At the end of its outward stroke an air piston must land softly on the cover in front of it, and start back at once when the air reverses.

- The stop part rides on a 5.96 mm chromed rod, ahead of a flat disc 9.6 mm across, and must stay there unaided.
- It lands on a flat ring face, 8.4 mm outside and 6.4 mm inside.
- Stopped, disc and face are 2 mm apart.
- The bore round it is 11 mm there, and returning air arrives from the side. That air must be able to get between the stopped faces.
- 55 N of steady force at 0.7 MPa, at up to 500 mm/s; -10 to 60 °C; greased surroundings.
- 40,000 a year; it should fit either way round.

Repeated blows in grease call for a tough elastomer, and at 40,000 a year a small mould pays. I choose TPU, injection moulded.

The cushion is a ring 2 mm thick and 8.4 mm across, the same as the face it lands on. Its 5.6 mm bore is 0.36 mm smaller than the rod, so it grips without glue.

A flat ring would lie tight on the cover and keep the air off its own area. Six radial grooves, 1.5 mm wide and 0.4 mm deep, run from rim to bore and let air in under it. Both faces have them, so it can't be fitted wrongly, and 1.2 mm of solid ring remains between them.

The grooves leave about 14 mm² in contact, so 55 N presses with about 4 MPa. How the ring lasts at full speed has to be tested. It parts and is gated at mid-rim, clear of both working faces.

The model, in FreeCAD:

```python
"""Cushion. Alike on both faces; z = 0 is its middle."""

import FreeCAD as App
import Part
from FreeCAD import Vector

CUSHION_D, CUSHION_BORE, CUSHION_T = 8.4, 5.6, 2
VENTS, VENT_W, VENT_DEPTH = 6, 1.5, 0.4  # let the air in under a cushion that lies on its cover

base = Vector(0, 0, -CUSHION_T / 2)
cushion = Part.makeCylinder(CUSHION_D / 2, CUSHION_T, base)
cushion = cushion.cut(Part.makeCylinder(CUSHION_BORE / 2, CUSHION_T, base))

vents = []
for out in (-1, 1):
    corner = Vector(CUSHION_D / 4, -VENT_W / 2, out * CUSHION_T / 2 - VENT_DEPTH)
    vent = Part.makeBox(CUSHION_D / 2, VENT_W, 2 * VENT_DEPTH, corner)
    for i in range(VENTS):
        angle = 180 / VENTS + i * 360 / VENTS
        vents.append(vent.rotated(Vector(0, 0, 0), Vector(0, 0, 1), angle))
cushion = cushion.cut(vents)

result = cushion
Part.show(result)
```
